This shell closes a spraying drone's hub from below. Datum: hub centre at arm-axis height; y to the tail, z up.
1. It hangs under a plate (underside z -22, reaching x ±117.3) by M3 screws into seven pillars: 65 mm out at 30, 150, 210, 270 and 330 degrees, and at (±17, 88).
2. Six 30 mm tubes leave every 60 degrees at z 0, through rubber collars for 35 mm holes, 121 mm out.
3. Four leg flanges under the plate fill x ±70 to ±105, y ±27 to ±69. The legs run down and outward.
4. A cover meets it at z 0. Its nose studs enter 8 mm grommets (1.5 mm panel, top z 2) at (±14, -118); two M3 screws enter from behind at x ±25, z 5.5.
5. Two leads leave the tail at x ±10 through 12 mm grommets.
6. A battery lies below: nothing under z -37 behind y -88, or under z -50 ahead.
7. Sun, spray, rinsing. 2,000 a year.

Sun and spray point to ASA, and the many bosses to injection moulding, with a 2.2 mm wall and 1.5 degrees of draft on the sides.

The floor lies at z -35, well below the plate, so screws through it alone would bend it. Seven hollow pillars rise to the plate, and each screw clamps only the 2.2 mm at a pillar's top.

The legs need four windows. I wall each one up to the plate, so spray thrown up by the rotors meets the plate and not the inside of the hub. The arm ports are half here and half in the cover, which lets the tubes be laid in from above. A lip, 1 mm thick and 2 mm high, locates the cover and stops short of the ports.

Two posts at the nose carry the grommets. Two cored lugs at the tail take threaded inserts. Standing free, each lug would leave a slot only 0.2 mm wide and about 7.5 mm deep between itself and the tail's wall and lip, and steel that thin would not last in the mould. So I join each lug to the tail across its whole width, up to the lip's top at z 2. Ahead of the battery the floor drops to a chin at z -46.5; this is the lowest point, so the 4 mm drain is there.

The part in build123d (millimetres):

```python
"""Lower shell."""

import functools
import math
from build123d import *

ARMS = 6
SLIDE_DRAFT = 0.6
FACE_R, SHELL_WALL, SHELL_DRAFT, SHELL_CORNER = 121, 2.2, 1.5, 4
NOSE, TAIL_Y, SHOULDER_X, WAIST, CHEEK_Y = (28.5, -128), 116, 98, (111, 37), 30  # corners of the plan
FLOOR_Z, CHINE_Z = -35, -22
CHIN_X, CHIN_Y, CHIN_Z = 47, (-110, -88), -46.5
DRAIN_D = 4  # in the chin; behind it the underside is flat over the battery
WINDOW_X, WINDOW_Y, WINDOW_Z = 68, (26, 73), -20  # the legs leave through these; the bottom plate roofs them
PORT_D = 35
COLLAR_D = 42
LIP_T = 1
LIP_H = 2
POSTS = [(x, -118) for x in (-14, 14)]  # the canopy's nose plugs into grommets here
POST_Z, POST_D, POST_TOP, POST_HOLE = 2, 16.8, 1.5, 8  # height, diameter, the top's thickness and its hole
LATCH_X, LATCH_Z, LATCH_W, LATCH_DEEP = 25, 5.5, 9, 8  # two screws from behind hold its tail to lugs on the lower shell
CLAMP_H = 19
BOTTOM_T = 3
STANDOFF_R, TAIL_STANDOFF = 65, (17, 88)  # between the arms; at the tail a pair, with the battery leads between them
GROMMET_X = 10
GROMMET_HOLE = 12
CLEAR = {2.5: 2.7, 3: 3.4, 4: 4.5, 5: 5.5}  # clearance holes
tan = lambda degrees: math.tan(math.radians(degrees))


def outline(points, plane=Plane.XY, radius=0):
    with BuildSketch(plane) as sketch:
        with BuildLine():
            Polyline(*points, close=True)
        make_face()
        if radius:
            fillet(sketch.vertices(), radius)
    return sketch.sketch


def both_sides(half):
    return [*half, *((-x, y) for x, y in reversed(half))]


def pin(d, length, at, along, tip=None):
    """A cylinder from a point along a direction; with tip, a cone to that diameter."""
    plane = Plane(at, z_dir=along)
    return Solid.make_cylinder(d / 2, length, plane) if tip is None else Solid.make_cone(d / 2, tip / 2, length, plane)


ARM_ANGLES = [360 / ARMS * k for k in range(ARMS)]
turned = lambda x, y, a: (x * math.cos(math.radians(a)) - y * math.sin(math.radians(a)), x * math.sin(math.radians(a)) + y * math.cos(math.radians(a)))
STANDOFFS = [turned(STANDOFF_R, 0, a + 180 / ARMS) for a in ARM_ANGLES if a + 180 / ARMS != 90] + both_sides([TAIL_STANDOFF])


def shell_plan(inset=0.0):
    """The shells' outline at their seam: six arm faces, a nose, a flat tail and a cheek at each side."""
    face_y = lambda x: (FACE_R - x * math.cos(math.radians(60))) / math.sin(math.radians(60))
    face_x = lambda y: (FACE_R - y * math.sin(math.radians(60))) / math.cos(math.radians(60))
    half = [NOSE, (NOSE[0] + 13, -face_y(NOSE[0] + 13)), (SHOULDER_X, -face_y(SHOULDER_X)), (WAIST[0], -WAIST[1]), (FACE_R, -CHEEK_Y),
            (FACE_R, CHEEK_Y), WAIST, (SHOULDER_X, face_y(SHOULDER_X)), (face_x(TAIL_Y), TAIL_Y)]
    with BuildSketch() as plan:
        add(outline(both_sides(half)))
        if inset:
            offset(amount=-inset, kind=Kind.INTERSECTION)
        fillet(plan.vertices(), SHELL_CORNER)
    return plan.sketch


def arm_ports(d):
    return [pin(d, 12, (*turned(FACE_R - 8, 0, a), 0), (*turned(1, 0, a), 0)) for a in ARM_ANGLES]


def lead_ports(d):
    return [pin(d, 8, (x, TAIL_Y - 5, 0), (0, 1, 0)) for x in (-GROMMET_X, GROMMET_X)]


LATCH_FACE = TAIL_Y - SHELL_WALL - 0.3  # the lugs' back, which a land inside the canopy bears on
LATCHES = (-LATCH_X, LATCH_X)


@functools.cache
def tub(inset=0.0):
    """The lower shell's outside, or with an inset the room inside it. It is built upside down."""
    with BuildPart() as shell:
        extrude(shell_plan(inset), amount=-FLOOR_Z - inset, taper=SHELL_DRAFT)
        for side in (1, -1):  # the cheeks' chines
            split(bisect_by=Plane((side * (FACE_R - inset * math.sqrt(2)), 0, -CHINE_Z), z_dir=(-side, 0, -1)))
        less = inset * tan(35)
        chin = both_sides([(CHIN_X - less, CHIN_Y[0] + less), (CHIN_X - less, CHIN_Y[1] - less)])
        extrude(outline(chin, Plane.XY.offset(-FLOOR_Z - inset), radius=7 - less), amount=FLOOR_Z - CHIN_Z, taper=20)
        mirror(about=Plane.XY, mode=Mode.REPLACE)
    return shell.part


CUP_Z = -CLAMP_H - BOTTOM_T  # the shell's cups bear on the bottom plate
LATCH_TOP = LATCH_Z + LATCH_W / 2 - 0.5


def leg_windows(top, grow=0.0):
    with BuildPart() as windows:
        with BuildSketch(Plane.XY.offset(FLOOR_Z)):
            with Locations(*((side * (WINDOW_X + 30), end * sum(WINDOW_Y) / 2) for side in (1, -1) for end in (1, -1))):
                RectangleRounded(60 + 2 * grow, WINDOW_Y[1] - WINDOW_Y[0] + 1 + 2 * grow, 5 + grow)
        extrude(amount=top - FLOOR_Z, taper=3)
    return windows.solids()


def latch_lugs(inset=0.0):
    """The lugs for the canopy's screws, which rise from the floor against the tail; with an inset, the wells that core them."""
    top = LATCH_Z - 4 if inset else LATCH_TOP
    spread = (top - FLOOR_Z) * tan(SLIDE_DRAFT)
    front, back = LATCH_FACE - LATCH_DEEP + inset, LATCH_FACE - (inset and 1.5)
    with BuildPart() as lug:
        for z, grow in ((FLOOR_Z, 2 * spread), (top, 0)):
            with BuildSketch(Plane.XY.offset(z)):
                Rectangle(LATCH_W - 2 * inset + grow, back - front + grow)
        loft()
    return [Pos(x, (front + back) / 2, 0) * lug.part for x in LATCHES]


def latch_pins(reach=1):
    """The holes for their inserts."""
    return [pin(4, 6.5 + reach, (x, LATCH_FACE - 6.5, LATCH_Z), (0, 1, 0)) for x in LATCHES]


def shell_recesses():
    """What is open to the outside of the lower shell: wells, leg windows and the drain."""
    wells = [pin(7, 24, (x, y, CUP_Z - SHELL_WALL), (0, 0, -1), 8) for x, y in STANDOFFS]
    wells += [pin(CLEAR[3], SHELL_WALL, (x, y, CUP_Z), (0, 0, -1)) for x, y in STANDOFFS]
    wells += [pin(POST_D - 4, 40, (x, y, POST_Z - POST_TOP), (0, 0, -1), POST_D - 3) for x, y in POSTS]
    wells += [pin(POST_HOLE, POST_TOP, (x, y, POST_Z), (0, 0, -1)) for x, y in POSTS]
    wells.append(pin(DRAIN_D, SHELL_WALL, (0, sum(CHIN_Y) / 2, CHIN_Z), (0, 0, 1)))
    return [*wells, *latch_lugs(1.8), *leg_windows(WINDOW_Z)]


with BuildPart() as shell:
    add(tub())
    with BuildPart(mode=Mode.SUBTRACT):
        add(tub(SHELL_WALL))
        add([pin(10.6, 26, (x, y, CUP_Z), (0, 0, -1), 11.8) for x, y in STANDOFFS], mode=Mode.SUBTRACT)
        add([pin(POST_D, 40, (x, y, POST_Z), (0, 0, -1), POST_D + 1) for x, y in POSTS], mode=Mode.SUBTRACT)
        add(leg_windows(CUP_Z, SHELL_WALL), mode=Mode.SUBTRACT)  # walls round the windows, up to the plate
    add([pin(POST_D, POST_Z, (x, y, POST_Z), (0, 0, -1), POST_D + POST_Z / 40) for x, y in POSTS])
    add(latch_lugs())
    with BuildPart():  # joins the lugs to the tail up to the lip's top, a little wider than they are: a slot there would need steel 0.2 thick
        with BuildSketch(Plane.XY.offset(FLOOR_Z)):
            with Locations(*((x, LATCH_FACE) for x in LATCHES)):
                Rectangle(LATCH_W + 2, 1.8)
        extrude(amount=LIP_H - FLOOR_Z, taper=SLIDE_DRAFT)
    with BuildPart():  # lip, broken at the ports
        extrude(shell_plan(SHELL_WALL - LIP_T), amount=LIP_H)
        extrude(shell_plan(SHELL_WALL), amount=LIP_H, mode=Mode.SUBTRACT)
        add([*arm_ports(COLLAR_D + 2), *lead_ports(2 * GROMMET_X + 1)], mode=Mode.SUBTRACT)
    add([*arm_ports(PORT_D), *lead_ports(GROMMET_HOLE), *latch_pins(), *shell_recesses()], mode=Mode.SUBTRACT)

result = shell.part
```
